We need the foot that a small turning phone dock stands on.

- Datum: the flat plastic underside of the round base, free from 5 to 36 mm radius.
- Four screwdriver holes, 5.5 mm wide, open in it on a circle of 29.5 mm radius. The foot must hide them, and come off for repairs.
- A brass tripod nut at the centre stands 0.5 mm below the underside. It must not touch the table.
- The base will get a recess 0.3 mm deep, cut to your outline with 0.15 mm of play.

Dock and phone weigh 4.3 N together, centred up to 20 mm off the axis. Starting a turn twists the foot with about 4 mN m, and it must not slip or mark furniture. Dry rooms; 50,000 a year.

The holes decide the width. They reach from 26.8 to 32.2 mm radius, so a ring from 26 to 33 covers them with about 0.8 mm to spare on each side. That also puts the support well outside the 20 mm to which the weight can move.

Self-adhesive rubber sheet, cut on a steel-rule die, needs no mould and no screws, and peels off for repair. It must be a non-staining grade, because ordinary black rubber can discolour lacquered furniture. At 1 mm thick, with 0.3 in the recess, it stands 0.7 mm proud and keeps the nut 0.2 mm off the table.

Grip is ample: 4.3 N × 0.5 × 29.5 mm = 63 mN m, against 4. The section stays a plain rectangle, because a die cuts nothing else.

CAD program (build123d, mm):

```python
"""Foot ring. Z = 0 is the table; the base's underside is at Z = 0.7."""

from build123d import *

foot_r, foot_t = (26, 33), 1.0


def outline(plane, *points):
    """A closed outline; a third number rounds that corner."""
    with BuildSketch(plane) as s:
        Polygon(*[p[:2] for p in points], align=None)
        for x, y, r in (p for p in points if len(p) > 2):
            fillet(s.vertices().sort_by_distance((x, y, 0))[0], r)
    return s.sketch


def ring(radii, z0, z1):
    """The section of a ring about Z."""
    return outline(Plane.XZ, (radii[0], z0), (radii[1], z0), (radii[1], z1), (radii[0], z1))


with BuildPart() as p:
    revolve(ring(foot_r, 0, foot_t))

result = p.part
```
